- Lid of a 5-inch quadcopter and seat for its battery.
- Datum: midway between the rotors, nose at -y, mm.
- Rests on M3 posts at (±20, ±25) and (±16, 75.5), and on a camera frame with M3 threads at (±14, -75).
- A camera mount lies on top, held by the two front screws and by M3 screws from above at (±14, -46.5), with nothing below to thread into.
- A battery connector, 15.6 × 8.1, passes through at (0, -38), with M2 screws at (±10.3, -38).
- The 0.23 kg pack is tied down with 20 mm webbing, lengthwise or across. It presses with 23 N in a hard pull-out.
- Propeller discs 130 across turn at nearly the same level about (±90, ±70). Keep 3 mm clear.
- A video transmitter below needs air around (0, 55).
- Number needed: 2,000 a year.

The discs reach in to x = 25, so the plate narrows to about 41 beside the rear ones and clears them by some 4 mm. At the middle posts it widens to 50. It is 158 long, routed from 2 mm carbon-epoxy sheet, listed as phenolic laminate.

The longest span is 50.5, between the middle and tail posts. The pack's 23 N at its centre gives 290 N mm. Vents and strap slots leave about 19 mm of width, so the stress is 290 / (19 × 2² / 6) = 23 MPa.

Slots 23.5 and 24 long take the webbing in both directions. The connector opening is 15.9 × 8.7.

Screw heads at the posts, 5.6 across, lie 0.1 below the surface. Their inner edges are 34.4 apart, so a wider pack laid lengthwise covers them. Shallower countersinks, with the heads 0.3 proud, would keep 1.1 of laminate below them but press the pack on steel rims, which can cut into a lithium cell and start a fire. The countersinks are 5.8 wide and 1.3 deep, which leaves 0.7. Should 23 N from the pack pull upward on a single screw, the shear round its hole is 23 / (π × 3.2 × 0.7) = 3.3 MPa, which the laminate bears easily. The rear mount holes are 4.5, for press nuts.

CAD program (build123d, mm):

```python
"""Top plate."""

from build123d import *

POST_X, POST_Y, TAIL_X, TAIL_Y = 20, 25, 16, 75.5
TOP_T = 2
QUARTERS = [(1, -1), (-1, -1), (-1, 1), (1, 1)]
POSTS = [(sx * POST_X, sy * POST_Y) for sx, sy in QUARTERS]
TAIL_POSTS = [(TAIL_X, TAIL_Y), (-TAIL_X, TAIL_Y)]
M3_CLEAR = 3.2
M2_CLEAR = 2.2
NUT_HOLE = 4.5
SUNK_HEAD, TOP_SUNK = 5.6, 0.1  # the heads lie below the battery's seat
TOP_OUTLINE = [(0, 76.5, 60), (20.6, 81, 4), (21, 50, 120), (25.1, 26, 8), (20.6, 0, 70), (25.1, -27, 8), (21.6, -44, 80), (18.4, -78.5, 3), (0, -77.7, 100)]
STRAP_X, STRAP_YS, STRAP_SLOT = 14, (0.5, 41.5), (4, 23.5, 1.2)  # for 20 mm webbing
CROSS_STRAP_Y, CROSS_STRAP_SLOT = 20, (24, 3.2)
VENT_Y, VENT_SLOT, VENT_W = 53, (15, 7.4), 1.7
SNAKE_Y, SNAKE_PITCH, SNAKE_HALF = 64.6, 3.3, 5.2
CHEVRON_Y, CHEVRON_HALF, CHEVRON_W, DOT_Y, DOT_SLOT = 37.5, 6, 2, 43.2, (3.6, 2)
CAGE_GAP = 23
CHEEK_T = 5
CHEEK_X = (CAGE_GAP + CHEEK_T) / 2
MOUNT_YS = (-75, -46.5)
XT_Y = -38
XT_W = 15.6
XT_D = 8.1
HOLDER_SCREW_X = 10.3


def rounded(corners, grow=0):
    """A face through corners (x, y, radius), standing off from them by grow."""
    if sum(a[0] * b[1] - b[0] * a[1] for a, b in zip(corners, corners[1:] + corners[:1])) < 0:
        corners = corners[::-1]
    points, radii = [], []
    for before, corner, after in zip(corners[-1:] + corners, corners, corners[1:] + corners[:1]):
        here = Vector(corner[:2])
        a, b = (here - Vector(before[:2])).normalized(), (Vector(after[:2]) - here).normalized()
        points.append(here + Vector(a.Y + b.Y, -a.X - b.X) * (grow / (1 + a.dot(b))))
        radii.append(corner[2] and corner[2] + (grow if a.cross(b).Z > 0 else -grow))
    with BuildSketch() as sketch:
        with BuildLine():
            FilletPolyline(points, radius=radii, close=True)
        make_face()
    return sketch.sketch.face()


def both_sides(half):
    """The corners of a half outline, followed by their mirror images."""
    return half + [(-x, y, r) for x, y, r in reversed(half) if x]


MOUNT_SCREWS = [(sx * CHEEK_X, y) for y in MOUNT_YS for sx in (1, -1)]
HOLDER_SCREWS = [(sx * HOLDER_SCREW_X, XT_Y) for sx in (1, -1)]


def top_openings():
    with BuildSketch() as openings:
        with Locations([(sx * STRAP_X, y) for y in STRAP_YS for sx in (1, -1)]):
            RectangleRounded(*STRAP_SLOT)
        with Locations((0, CROSS_STRAP_Y), (0, -CROSS_STRAP_Y)):
            SlotOverall(*CROSS_STRAP_SLOT)
        with Locations((0, XT_Y)):
            RectangleRounded(XT_W + 0.3, XT_D + 0.6, 1.1)
        # vents over the video unit
        with Locations((0, VENT_Y)):
            SlotOverall(*VENT_SLOT)
        with Locations((0, DOT_Y)):
            SlotOverall(*DOT_SLOT)
        for sx in (1, -1):
            SlotCenterPoint((sx * CHEVRON_HALF / 2, CHEVRON_Y + CHEVRON_HALF / 2), (0, CHEVRON_Y), CHEVRON_W)
        with Locations((0, SNAKE_Y)):
            SlotCenterToCenter(2 * SNAKE_HALF, VENT_W)
        for side in (1, -1):
            SlotCenterPoint((0, SNAKE_Y + side * SNAKE_PITCH), (SNAKE_HALF, SNAKE_Y + side * SNAKE_PITCH), VENT_W)
            SlotArc(Edge.make_three_point_arc((-side * SNAKE_HALF, SNAKE_Y), (-side * (SNAKE_HALF + SNAKE_PITCH / 2), SNAKE_Y + side * SNAKE_PITCH / 2), (-side * SNAKE_HALF, SNAKE_Y + side * SNAKE_PITCH)), VENT_W)
    return openings.sketch


with BuildPart() as plate:
    extrude(rounded(both_sides(TOP_OUTLINE)), TOP_T)
    extrude(top_openings(), TOP_T, dir=(0, 0, 1), mode=Mode.SUBTRACT)
    with Locations(Plane.XY.offset(TOP_T)):
        with Locations(POSTS + TAIL_POSTS):
            CounterSinkHole(M3_CLEAR / 2, SUNK_HEAD / 2 + TOP_SUNK, counter_sink_angle=90)
        with Locations(MOUNT_SCREWS[:2]):
            Hole(M3_CLEAR / 2)
        with Locations(MOUNT_SCREWS[2:]):
            Hole(NUT_HOLE / 2)
        with Locations(HOLDER_SCREWS):
            Hole(M2_CLEAR / 2)

result = plate.part
```
